On a reducer's crankshaft, a small gear sits above a bearing. This part keeps the gear at its height. Measure from the top of the bearing's inner ring.
- The gear's underside belongs at 14.5 mm. The gear is 5.5 mm thick, and a stop on the shaft above it begins at 20.1 to 20.2 mm. The gear needs 0.1 to 0.2 mm of end play, though these heights vary by about a tenth.
- The shaft is 15.01 mm thick for the first millimetre. Higher up it has a spline 14.75 mm over its tips, and the part must pass over that.
- The inner ring's face reaches from 15 to 21 mm across.
- Shaft, bearing ring, gear and this part all turn together, at up to 2,600 rpm. The gear's teeth are straight and give no thrust.
- Fixed parts begin at 24 mm across.
- Needed: 4,000 a year.

With no thrust and nothing sliding on it, this is a plain spacer. C45 tube, turned and left soft, is enough.

The length of 14.5 mm brings the gear to its height. Because the neighbours vary by a tenth, sleeves are made in grades 0.1 mm apart, and the one that gives the gear its end play is chosen at assembly.

A 15.1 mm bore passes the spline's tips and slides over the 15.01 mm journal with 0.09 mm to spare, which also keeps the sleeve central at speed. The outside is 19 mm. It stays within the bearing ring's 21 mm face, so it touches only the turning ring, and it keeps 2.5 mm from the fixed parts. Both ends have 0.3 mm chamfers.

The model, in OpenSCAD:

```openscad
// Gear sleeve.

$fn = 96;

MAIN_OUTER_W = 14;
CONE_W = 11;
WASHER_T = 1;
HOUSING_H = 64;
PIN_RING_TOP = HOUSING_H - MAIN_OUTER_W;
HOUSING_Z = 4;  // foot of the reducer's housing, above the end face from which the reducer's heights are measured
DISCS_TOP = HOUSING_Z + PIN_RING_TOP;
SPUR_Z = 80.5;
SLEEVE_Z = DISCS_TOP + WASHER_T + CONE_W;
SLEEVE_OD = 19;
SLEEVE_ID = 15.1;
SLEEVE_L = SPUR_Z - SLEEVE_Z;  // grades 0.1 apart set the gear's end play
SLEEVE_CHAMFER = 0.3;


// A rectangle from the origin, with its four corners chamfered.
module chamfered(size, c) {
    hull() {
        translate([c, 0]) square([size.x - 2 * c, size.y]);
        translate([0, c]) square([size.x, size.y - 2 * c]);
    }
}


module sleeve() {
    rotate_extrude()
        translate([SLEEVE_ID / 2, 0])
            chamfered([(SLEEVE_OD - SLEEVE_ID) / 2, SLEEVE_L], SLEEVE_CHAMFER);
}


sleeve();
```
